Background: a small DC motor drives a whole toy through this one gear.

- The shaft is 2 mm steel, with a knurl 2.15 mm over its crests where the gear sits, and stands 11.8 mm out of the motor's face. A boss around it is 1.6 mm high.
- Two acetal wheels mesh with the gear, one on each side, at 12 mm centres. Each has 36 teeth of module 0.5, 20 degrees, shifted in by 0.2 module. Their teeth lie between 2 and 4 mm from the motor's face.
- Each mesh must reduce 3 to 1.
- The motor gives 1 mN m at 6,000 rpm and 3 mN m stalled.
- The gear passes through a hole of 8 mm in the case behind the wheels.
- It is pushed on by a hand press and must hold without glue.
- Grease at assembly, none later. 200,000 a year.

Three to one against 36 teeth means 12 teeth. With so few, the roots would be thin, so the teeth are shifted out by 0.2 module, which matches the wheels' shift and keeps the centres at 12 mm. The tip circle is then 7.2 mm and passes the 8 mm hole.

The load is small: 3 mN m at a 3 mm radius is 1 N at the teeth when stalled. A moulded gear is enough. Nylon is tough enough to be pressed over a knurl, and it runs well against acetal.

The gear is 4.5 mm long, although the wheels need only 2 mm. The rest is grip on the shaft. Its bore is 1.99 mm, and 1.5 mm of material remains between shaft and tooth roots. One end of the bore is flared and goes on first, so that the press starts straight. Seated 0.2 mm clear of the motor's boss, the gear covers both wheels.

CAD program (FreeCAD, mm):

```python
"""Motor pinion. It goes on with its lead-in first, and its gate away from the motor.
z = 0 is the end away from the motor, 6.3 from the motor's face when seated; z runs toward the motor."""

import math
import FreeCAD as App
import Part
from FreeCAD import Vector

MODULE = 0.5
PINION_TEETH = 12
SHIFT, THINNING = 0.2, 0.06
PRESS_D = 1.99
MOTOR_PINION_W = 4.5


def polar(r, degrees):
    return Vector(r * math.cos(math.radians(degrees)), r * math.sin(math.radians(degrees)), 0)


def flank(teeth, module, shift, thinning, dedendum=1.25):
    """Root, middle and tip of an involute flank of 20 degrees: radius, and degrees from the tooth's middle."""
    pressure, pitch = math.radians(20), module * teeth / 2
    base, tip, root = pitch * math.cos(pressure), pitch + module * (1 + shift), pitch - module * (dedendum - shift)
    thick = module * (math.pi / 2 + 2 * shift * math.tan(pressure)) - thinning
    for r in (root, (pitch + tip) / 2 - 0.4 * module, tip):
        angle = math.acos(min(base / r, 1))
        yield r, math.degrees(thick / 2 / pitch + math.tan(pressure) - pressure - math.tan(angle) + angle)


def spur(teeth):
    """Pinions are shifted out and have a tooth on y, wheels are shifted in and have a gap there."""
    shift, first = (SHIFT, 0) if teeth == PINION_TEETH else (-SHIFT, 180 / teeth)
    points, edges = list(flank(teeth, MODULE, shift, THINNING)), []
    for k in range(teeth):
        at = first + 360 * k / teeth
        up, down, after = ([polar(r, middle + s * half) for r, half in points] for middle, s in ((at, -1), (at, 1), (at + 360 / teeth, -1)))
        edges += [
            Part.Arc(*up).toShape(),
            Part.LineSegment(up[2], down[2]).toShape(),
            Part.Arc(*down[::-1]).toShape(),
            Part.LineSegment(down[0], after[0]).toShape(),
        ]
    return Part.Face(Part.Wire(edges))


def bore(d, long):
    """Through, with a lead-in at the far end."""
    r = d / 2 - 0.1
    hole = Part.makeCylinder(d / 2, long + 2, Vector(0, 0, -1))
    lead_in = Part.makeCone(r, r + 0.5, 0.5, Vector(0, 0, long - 0.4))
    return [hole, lead_in]


gear = spur(PINION_TEETH).extrude(Vector(0, 0, MOTOR_PINION_W))
for tool in bore(PRESS_D, MOTOR_PINION_W):
    gear = gear.cut(tool)

result = gear.removeSplitter()
Part.show(result)
```
